- Sits under the roof opening of a welded aluminium hull and gives a removable lid its seat. 12 a year.
- Datum: middle of the lid; x rearward, y across.
- Hull walls: inner faces at y ±128.5. Rear end plate: inner face at x 325.
- The roof above is 5 mm thick, with an opening of 628 × 248 mm.
- Lid screws: six M4, at x -301, 0 and 301, y ±114. They need sealed threads in this part, in blind rivet nuts with 6 mm shanks.
- A foam ring, 6.5 mm wide, seals inside the screws.
- What must pass or be reached from above: batteries 197 mm wide; screw heads out to x -291; cable plugs out to x 289.
- Welding pulls the hull by a millimetre or so. Rain stands round the lid.

The roof keeps only a narrow strip beside its opening, so this frame has to stiffen the hull's top as well as seat the lid. I make it from 5 mm 5052-H32, 650 × 257 mm, reaching both walls and the rear plate so that it can be welded to all three. Its front edge is welded to the roof's underside. All four welds run unbroken, or rain that creeps between roof and frame would drip into the hull.

The hatch is 592 × 204 mm. Its length uncovers the furthest screw heads and plugs, and its width leaves 3.5 mm on each side of a battery. The frame is then 26.5 mm wide along the sides and 29 mm at the ends, enough for the foam ring with the nuts outside it.

The outline and hatch are laser-cut. The six 6 mm holes are drilled after welding, to the lid's own pattern, so weld pull can't put them out of line. The hatch edges get a 0.4 mm chamfer on both faces, because hands and batteries pass them.

CAD program (FreeCAD, mm):

```python
"""Ledge. A frame under the roof, from wall to wall and back to the rear end plate; its holes are drilled after welding, to match the lid"""

import FreeCAD as App
import Part
from FreeCAD import Vector

PLATE = 5
EDGE_BREAK = 0.4  # chamfer on the hatch's edges, which hands meet
HULL_Y = 133.5  # outer face of a side wall
LID_L = 624
LID_R = 4
LID_SCREWS = [(i * 301, j * 114) for i in (-1, 0, 1) for j in (-1, 1)]
LEDGE_LAP = 13
HATCH = (592, 204)
LID_NUT_HOLE = 6


def centred_plate(length, width):
    return Part.makeBox(length, width, PLATE, Vector(-length / 2, -width / 2, 0))


def ledge_blank():
    hatch = centred_plate(*HATCH)
    corners = [e for e in hatch.Edges if abs(e.CenterOfMass.z - PLATE / 2) < 0.01]
    hatch = hatch.makeFillet(LID_R, corners)
    return centred_plate(LID_L + 2 * LEDGE_LAP, 2 * (HULL_Y - PLATE)).cut(hatch)


ledge = ledge_blank()
hatch_edges = [
    e
    for e in ledge.Edges
    if abs(e.CenterOfMass.x) < HATCH[0] / 2 + 1
    and abs(e.CenterOfMass.y) < HATCH[1] / 2 + 1
    and abs(e.CenterOfMass.z - PLATE / 2) > 1  # not the upright ones
]
ledge = ledge.makeChamfer(EDGE_BREAK, hatch_edges)
for x, y in LID_SCREWS:
    ledge = ledge.cut(Part.makeCylinder(LID_NUT_HOLE / 2, PLATE + 2, Vector(x, y, -1)))

result = ledge
Part.show(result)
```
